People must be able to tell one laboratory vehicle from another as it comes toward them.

- Shows a seven-character mark, with letters about 40 mm high, applied afterwards as film.
- Sits in the middle of the vehicle's soft front bumper. The foam there has a flat front face 640 x 88 mm, with rounded edges beyond it.
- The bumper touches legs and boxes, so there may be no screw heads or sharp corners, and the film should not be scraped off.
- Light enough not to matter to the bumper: under 100 g.
- Two a year.

Foam holds no screws, so the plate is glued on and needs a flat back. I make it 208 x 84 mm, which stays on the 88 mm flat, with 5 mm corner radii.

Aluminium 5052, 1.5 mm thick, is stiff enough to stay flat and weighs about 50 g. The outline is laser-cut. Then a field of 200 x 76 mm is milled 0.5 mm deep, which leaves a 4 mm rim standing. Anything flat that spans the field touches the rim first, not the lettering. A box's corner can still reach the film in the field, and where it cuts through, clear film and lettering are replaced together. Seven characters get 28 mm of width each.

For two plates a year, a stamped rim would need a tool that never pays; the milling takes minutes, with the blank held on tape. White powder coating gives the contrast.

The front edges stand 1.5 mm proud of the foam, where square ones could scratch a leg. So the outer front edge is rounded to 0.5 mm all the way round, and the rim's inner edge is deburred, both by hand before coating. And a box's corner could scrape off a bare character. Once the lettering is on, one sheet of clear protective film covers the whole field, so that no character's edge lies bare. At about 0.1 mm each, the two films stay 0.3 mm below the rim.

The part in OpenSCAD (millimetres):

```openscad
// Number plate.

$fn = 96;

NUMBER_PLATE = [208, 84];
NUMBER_T = 1.5;
NUMBER_RIM = 4;
NUMBER_RECESS = 0.5;
NUMBER_CORNER = 4.5;
NUMBER_EDGE = 0.5;  // legs touch the outer front edge; the rim's inner edge is only deburred
PLATE_CORNER = 5;
eps = 0.01;

NUMBER_FIELD = [NUMBER_PLATE[0] - 2 * NUMBER_RIM, NUMBER_PLATE[1] - 2 * NUMBER_RIM];

module panel(size, t, r) {
    linear_extrude(t)
        offset(r)
            square([size[0] - 2 * r, size[1] - 2 * r], center = true);
}

// round post with a filleted top edge
module corner_post(r, t, edge) {
    rotate_extrude()
        polygon(concat(
            [[0, 0], [r, 0]],
            [for (a = [0:7.5:90]) [r - edge + edge * cos(a), t - edge + edge * sin(a)]],
            [[0, t]]
        ));
}

module rounded_panel(size, t, r, edge) {
    hull()
        for (x = [-1, 1], y = [-1, 1])
            translate([x * (size[0] / 2 - r), y * (size[1] / 2 - r), 0])
                corner_post(r, t, edge);
}

module number_plate() {
    difference() {
        rounded_panel(NUMBER_PLATE, NUMBER_T, PLATE_CORNER, NUMBER_EDGE);
        translate([0, 0, NUMBER_T - NUMBER_RECESS])
            panel(NUMBER_FIELD, NUMBER_RECESS + eps, NUMBER_CORNER);
    }
}

number_plate();
```
